- 3,000 a year, used lightly oiled in a dry, dusty hall.
- The ring surrounds a solid 40 h9 shaft (39.94 to 40.00 mm) and must slide on freely by hand, then clamp it.
- Two wedge rings close over it from the ends. From the common mid-plane, their inside cones are 41.6 mm across at 8.5 mm out and widen to 44.1 mm at 1.5 mm out, at 10 degrees to the axis.
- Tightening moves each wedge ring 0.5 to 0.8 mm towards the mid-plane. Their outer faces then lie 9.2 mm or more from it, and this ring may not stand out beyond them.
- Screws pass outside it; keep within 46.5 mm diameter.
- Clamping force is 575 kN, spread round the shaft, which shrinks 0.04 mm. The shaft yields at 600 MPa.
- The grip carries 900 N m, reversing, with 10 kN along the shaft, at a friction of 0.12.

Torque gives 45 kN at the shaft's surface; with the thrust it makes 46 kN. Friction offers 0.12 × 575 = 69 kN, provided the ring spends little force on closing. A closed ring would need about 940 MPa of hoop stress to shrink the 0.18 mm required, so this one is slit.

The bore is 40.08 mm for easy sliding. On the smallest shaft the slit loses π × 0.18 = 0.57 mm. At 1.0 mm it stays open; at 0.5 mm it would shut before full pressure and keep part of the force off the shaft.

The outside has two 10 degree cones that meet in a 2 mm flat ridge, 44.2 mm across and clear of the screws. The wall runs from 0.8 mm at the edges to 2.1 mm. The ring is 17 mm wide and bears over 16.4 mm, at 279 MPa.

Tempered 42CrMo4 tube needs no hardening that would warp the wall. Bore and cones are turned in one chucking so that they run true, and the slit is sawn last.

CAD program (OpenSCAD, mm):

```openscad
// Inner ring.

$fn = 180;

SHAFT_D = 40;  // locking ring 40 x 65: the bore takes a plain shaft 40 h9
HUB_BORE = 65;  // hub bore 65 H9 round the whole locking assembly, not round this ring; sets the screw circle
SHAFT_PLAY = 0.08;
RING_WIDTH = 17;
EDGE_WALL = 0.8;  // before the play comes off
EDGE_BREAK = 0.3;
RIDGE_WIDTH = 2;
CONE_ANGLE = 10;  // a side: releases itself, and leaves 0.8 of wall beside the widest holes in the wedge rings
INNER_SLIT = 1;  // drawn as sawn; tightening shuts it to a hairline, 0.4 on the smallest h9 shaft and 0.1 on h11
SLOPE = tan(CONE_ANGLE);
BORE_R = (SHAFT_D + SHAFT_PLAY) / 2;
SCREW_R = (SHAFT_D + HUB_BORE) / 4;
EDGE_HALF = (HUB_BORE - SHAFT_D) / 4 - EDGE_WALL;
RIDGE_HALF = EDGE_HALF - SLOPE * (RING_WIDTH - RIDGE_WIDTH) / 2;

edge_r = SCREW_R - EDGE_HALF;
ridge_r = SCREW_R - RIDGE_HALF;
end = RING_WIDTH / 2;
eps = 0.01;

module profile() {
    polygon([
        [BORE_R, EDGE_BREAK - end],
        [BORE_R + EDGE_BREAK, -end],
        [edge_r, -end],
        [ridge_r, -RIDGE_WIDTH / 2],
        [ridge_r, RIDGE_WIDTH / 2],
        [edge_r, end],
        [BORE_R + EDGE_BREAK, end],
        [BORE_R, end - EDGE_BREAK]
    ]);
}

module ring() {
    difference() {
        rotate_extrude() profile();
        translate([BORE_R, 0, 0])
            cube([BORE_R, INNER_SLIT, RING_WIDTH + 2 * eps], center = true);
    }
}

ring();
```
